The emitter of a static eliminator: at 7 kV its point makes the ions that discharge the work.

- It is crimped into a brass barrel with a 1.1 mm bore, 4.5 mm deep. The crimp grips the last 1.5 mm before the barrel's mouth and needs a plain round surface there.
- The point stands 3 mm beyond the mouth, on the axis.
- A hood surrounds it. Nothing touches the point in use, but it is wiped with alcohol about every two weeks.
- Corona and ozone wear the point. It should stay sharp as long as possible, because the user replaces it together with its holder.
- Current: 70 µA at most.
- Quantity: 36,000 a year.

Wear at the point settles the material. Tungsten resists the erosion of corona better than steel, and it is sold as drawn rod, so the needle is a cut length with one end ground.

The rod is 1 mm thick, which slides into the 1.1 mm bore before crimping. The length is 7.5 mm: 4.5 mm of plain cylinder fills the barrel, and the 3 mm outside is all point. The crimp therefore never meets the taper.

The point is ground in twelve facets, drawn as a plain cone of about 18° included angle, ending at 0.03 mm radius. That is sharp enough to concentrate the field. Flat facets are also simple to grind and leave no step to catch the wipe.

The model, in build123d:

```python
"""Needle."""

from build123d import *

NEEDLE_D = 1
NEEDLE_L = 7.5
POINT_L = 3
POINT_R = 0.03


def polygon(*points):
    with BuildSketch() as sketch:
        with BuildLine():
            Polyline(*points, close=True)
        make_face()
    return sketch.sketch


def turned(*points):
    """A body of revolution about z from (radius, z) corners."""
    with BuildPart() as body:
        with BuildSketch(Plane.XZ):
            add(polygon(*points))
        revolve(axis=Axis.Z)
    return body.part


result = turned((0, 0), (NEEDLE_D / 2, 0), (NEEDLE_D / 2, NEEDLE_L - POINT_L), (POINT_R, NEEDLE_L), (0, NEEDLE_L))
```
